Design the carrier that holds an encoder's circuit board at a set distance from a motor's rear bracket. z = 0 is the bracket's platform, +z points away from the motor; angles are seen from the rear.

- Bracket: a central hub, 33 mm across and 2 mm high; M2.5 threads at radius 19.8, at 30, 150 and 270°.
- Board: 46 mm across, 1.2 thick, front face at z = 10.8 within 0.08 mm. It has screw holes over the bracket's threads and two 2 mm locating holes at radius 19.8, at 180 and 350°.
- A dust ring, 32.9 mm outside, stands on the hub. Its 3 mm wide lug reaches radius 18 at 300° and must be kept from turning.
- Lamp legs cross at 210°, from z = 4.2 up.
- The surrounding cover leaves 51 mm across.
- Temperature: up to 100 °C.
- Quantity: 100,000 a year.

The board's distance must hold at 100 °C, so the part is moulded in PPS with 40% glass, which stays stiff at that heat.

A ring 46 mm outside and 3 mm thick lies on the platform. Its bore of 33.15 mm clears the hub, and three small ribs, one at each post, touch it and centre the base. Wide contact would make the fit depend on the roundness of the whole bore.

Three posts of 5.4 mm rise to z = 10.8 and carry the board. The screws run through them into the bracket, so they clamp board and base together. The screw holes widen toward the foot, from 2.8 to 3.0 mm, so that their pins draw.

Two 1.9 mm dowels enter the board's locating holes. The stems under them stop 0.3 mm short of the board, so only the posts set its height. A slot 3.3 mm wide at 300° takes the dust ring's lug. The ring stays below the lamp's legs by 1.2 mm.

CAD program (FreeCAD, mm):

```python
"""Encoder base."""

import math
import FreeCAD as App
import Part
from FreeCAD import Vector

DRAFT = 1
LEAD_IN = 0.5
M25_CLEAR = 2.8
REAR_HUB_D = 33
BOARD_T = 1.2
ENCODER_D, BASE_T, BASE_PLAY, POST_D, POST_H, POST_AT = 46, 3, 0.15, 5.4, 10.8, 19.8
POST_ANGLES, EMITTER_ANGLE, LUG_ANGLE = (30, 150, 270), 210, 90  # seen from the rear; the lug's from the emitter
BASE_RIB_R = 1  # a rib at each post centres the base on the bracket's hub
DOWEL_ANGLES = (180, 350)
DOWEL_D = 1.9
DOWEL_POST_D = 3.6
DOWEL_CLEAR = 0.3
RING_OD = 32.9
LUG_W = 3
LUG_OUT = 1.5


def tan(degrees):
    return math.tan(math.radians(degrees))


def turned(x, y, degrees):
    a = math.radians(degrees)
    return (x * math.cos(a) - y * math.sin(a), x * math.sin(a) + y * math.cos(a))


POSTS = [turned(POST_AT, 0, a) for a in POST_ANGLES]
DOWELS = [turned(POST_AT, 0, a) for a in DOWEL_ANGLES]

base = Part.makeCylinder(ENCODER_D / 2, BASE_T)
base = base.cut(Part.makeCylinder((REAR_HUB_D + BASE_PLAY) / 2, BASE_T))

# takes the dust ring's lug
lug_l, lug_w = 2 * LUG_OUT + 1.6, LUG_W + 0.3
lug = Part.makeBox(lug_l, lug_w, BASE_T, Vector(RING_OD / 2 - lug_l / 2, -lug_w / 2, 0))
lug = lug.makeFillet(0.4, [e for e in lug.Edges if e.BoundBox.ZLength > BASE_T / 2])
lug.rotate(Vector(0, 0, 0), Vector(0, 0, 1), EMITTER_ANGLE + LUG_ANGLE)
base = base.cut(lug)

ribs = [
    Part.makeCylinder(BASE_RIB_R, BASE_T, Vector(*turned(REAR_HUB_D / 2 + BASE_RIB_R, 0, a), 0))
    for a in POST_ANGLES
]
base = base.multiFuse(ribs).removeSplitter()

post_h = POST_H - BASE_T
posts = [
    Part.makeCone(POST_D / 2, POST_D / 2 - post_h * tan(DRAFT / 2), post_h, Vector(x, y, BASE_T))
    for x, y in POSTS
]
base = base.multiFuse(posts)
for x, y in POSTS:
    base = base.cut(Part.makeCone(M25_CLEAR / 2 + POST_H * tan(DRAFT / 2), M25_CLEAR / 2, POST_H, Vector(x, y, 0)))

dowel_post_h = POST_H - BASE_T - DOWEL_CLEAR
dowel_h = DOWEL_CLEAR + BOARD_T + LEAD_IN
dowels = []
for x, y in DOWELS:
    dowels.append(Part.makeCone(DOWEL_POST_D / 2, DOWEL_POST_D / 2 - dowel_post_h * tan(DRAFT), dowel_post_h,
                                Vector(x, y, BASE_T)))
    dowels.append(Part.makeCylinder(DOWEL_D / 2, dowel_h, Vector(x, y, POST_H - DOWEL_CLEAR)))
base = base.multiFuse(dowels).removeSplitter()

top = POST_H - DOWEL_CLEAR + dowel_h
base = base.makeChamfer(0.3, [e for e in base.Edges if e.CenterOfMass.z > top - 0.01])

result = base
Part.show(result)
```
